Small glass optics are bonded in open pockets in the top of a metal block, and need closing against dust and stray light. The block's top is 39 × 56 mm. From its centre, with x across the short side, two M3 × 20 screws come down at (14, 14) and (−11, −4). They hold your part and the 14 mm high block together, pass through 3.4 mm holes in the block, and need at least 4 mm of thread in the floor below. The glass ends 0.9 mm under the block's top.

A circuit board stands flat against the block's long side at x = −19.5, where the pockets run out, and rises past the top, so nothing may overhang there. There is no load beyond the screws and the part's own weight at 15 g. Room air, 0 to 40 °C. Yearly need: 1,000.

A flat plate is enough, since the glass lies below the block's top and needs no relief. The screws set the thickness: 20 − 14 − 4 leaves at most 2 mm. I take 1.5 mm 5052-H32 sheet, which gives 4.5 mm of screw below the block and stays flat under two screws.

The outline is 38 × 55 mm, 0.5 mm inside the block all round. Pushed straight toward the circuit board it stays 0.1 mm clear, even when the play of its own holes and the block's, 0.2 mm each, is used up. Turned as far as that play allows, a corner would move about 0.9 mm and touch the board, so the lid is held square to the block while its screws are tightened. Over the pockets this leaves a slit of about 0.5 mm beside the board. Corners are rounded 1 mm for handling. The two holes are 3.4 mm, ordinary clearance for M3.

It is laser cut, tumbled to break the edges, and anodised black so that it does not throw light back onto the detectors.

The part in CadQuery (millimetres):

```python
"""Sampler lid. Its underside is at z = 0, and the block's centre is at x = -7.5, y = -165."""

import cadquery as cq

CLEAR_M3 = 3.4
SAMPLER_HOLES = [(6.5, -151), (-18.5, -169)]
SHEET = 1.5
BLOCK = (-27, 12, -193, -137)

x0, x1, y0, y1 = BLOCK

result = (
    cq.Workplane("XY")
    .center((x0 + x1) / 2, (y0 + y1) / 2)
    .rect(x1 - x0 - 2 * 0.5, y1 - y0 - 2 * 0.5)
    .extrude(SHEET)
    .edges("|Z")
    .fillet(1)
    .cut(cq.Workplane("XY").pushPoints(SAMPLER_HOLES).circle(CLEAR_M3 / 2).extrude(SHEET))
)
```
